If a radiator hose leaks, the water must not reach the mains parts beside it. This part stands between them in the rear right of a bench machine. All positions in mm from the case's left face, front face and bench.

- Laser supply: up to x 953.5, y 344 to 552, top z 155.5. Mains wires run up to x 961.
- Water side: radiator ports end at y 464, at z 76 and 136; hoses of 12 mm diameter stay right of x 988.
- Radiator: z 46 to 166. Its core stands right of x 1001.5 and ends at y 448; its fans reach in to x 976.5 and end at y 430.
- Floor: top at z 11.5, with drain slots from x 982 that must stay open.
- A shelf covers the space behind y 565, underside z 133.6. Rear wall at y 668.5.
- No load but splashes. 1,200 a year.

The job is a plain barrier, so it is an L of 1.52 mm DC01 steel with a flange on its front edge, laser cut, folded twice, welded in and powder coated. The upright stands at x 966, clear of the mains wires on one side and the hoses on the other. Its 14 mm foot points to the wet side and ends at x 980, just short of the drain slots, so water that runs down the wall can leave.

It starts at y 435, ahead of the radiator's ports, and runs to the rear wall. Ahead of the shelf it is 170 mm high from the bench, 28 mm above the top of the upper hose joint and higher than the supply. Behind y 565 it is cut down to z 133.6 and meets the shelf's underside, so no gap stays open above it.

A plain L would leave the front 91 mm of the supply open, from y 344 to 435. A jet from a hose joint could pass between the wall's front edge and the radiator's fans and strike the supply near y 420. So the upright has a second fold: a flange along its front edge at y 435, turned to the wet side, out to x 998 and from z 20 to 170. That clears the fans by 5 mm and the radiator's core by 3.5 mm, and leaves the drain slots open. A jet through the 3.5 mm gap meets the end of the fans. Below the flange, upright and foot start 3 mm further back, which keeps the two folds apart at the corner.

The part in FreeCAD (millimetres):

```python
"""Splash wall."""

import FreeCAD as App
import Part
from FreeCAD import Vector

W, D, H, FOOT = 1030, 670, 250, 10
T = 1.52
FLOOR = FOOT + T
SPLASH_X, SPLASH_Y, SPLASH_Z = 966, 435, 170
FLANGE_X, FLANGE_Z = 998, 20  # the front flange's free edge and its lower end
BLOCK = 15.875
PLATFORM_Z = 151
SHELF_Y, SHELF_Z = 565, PLATFORM_Z - BLOCK


def bend(start, end, centre):
    radius = (start - centre).Length
    middle = centre + ((start - centre) + (end - centre)).normalize() * radius
    return Part.Arc(start, middle, end).toShape()


def bent_sheet(points, centre):
    a, b, c, d, e, f, g, h = points
    return Part.Face(Part.Wire([
        Part.makeLine(a, b),
        bend(b, c, centre),
        Part.makeLine(c, d),
        Part.makeLine(d, e),
        Part.makeLine(e, f),
        bend(f, g, centre),
        Part.makeLine(g, h),
        Part.makeLine(h, a),
    ]))


# The section of a bent sheet; the inner radius is one thickness.
y = SPLASH_Y + 2 * T  # behind the flange's bend
wall = bent_sheet(
    [
        Vector(SPLASH_X, y, SPLASH_Z),
        Vector(SPLASH_X, y, FLOOR + 2 * T),
        Vector(SPLASH_X + 2 * T, y, FLOOR),
        Vector(SPLASH_X + 14, y, FLOOR),
        Vector(SPLASH_X + 14, y, FLOOR + T),
        Vector(SPLASH_X + 2 * T, y, FLOOR + T),
        Vector(SPLASH_X + T, y, FLOOR + 2 * T),
        Vector(SPLASH_X + T, y, SPLASH_Z),
    ],
    Vector(SPLASH_X + 2 * T, y, FLOOR + 2 * T),
).extrude(Vector(0, D - T - y, 0))

# Stops jets past the front edge; it runs 2 T into the upright, to join it.
flange = bent_sheet(
    [
        Vector(SPLASH_X, SPLASH_Y + 4 * T, FLANGE_Z),
        Vector(SPLASH_X, SPLASH_Y + 2 * T, FLANGE_Z),
        Vector(SPLASH_X + 2 * T, SPLASH_Y, FLANGE_Z),
        Vector(FLANGE_X, SPLASH_Y, FLANGE_Z),
        Vector(FLANGE_X, SPLASH_Y + T, FLANGE_Z),
        Vector(SPLASH_X + 2 * T, SPLASH_Y + T, FLANGE_Z),
        Vector(SPLASH_X + T, SPLASH_Y + 2 * T, FLANGE_Z),
        Vector(SPLASH_X + T, SPLASH_Y + 4 * T, FLANGE_Z),
    ],
    Vector(SPLASH_X + 2 * T, SPLASH_Y + 2 * T, FLANGE_Z),
).extrude(Vector(0, 0, SPLASH_Z - FLANGE_Z))

notch = Part.makeBox(
    W, D - SHELF_Y, H - (SHELF_Z - T), Vector(0, SHELF_Y, SHELF_Z - T)
)

result = wall.fuse(flange).cut(notch).removeSplitter()
Part.show(result)
```
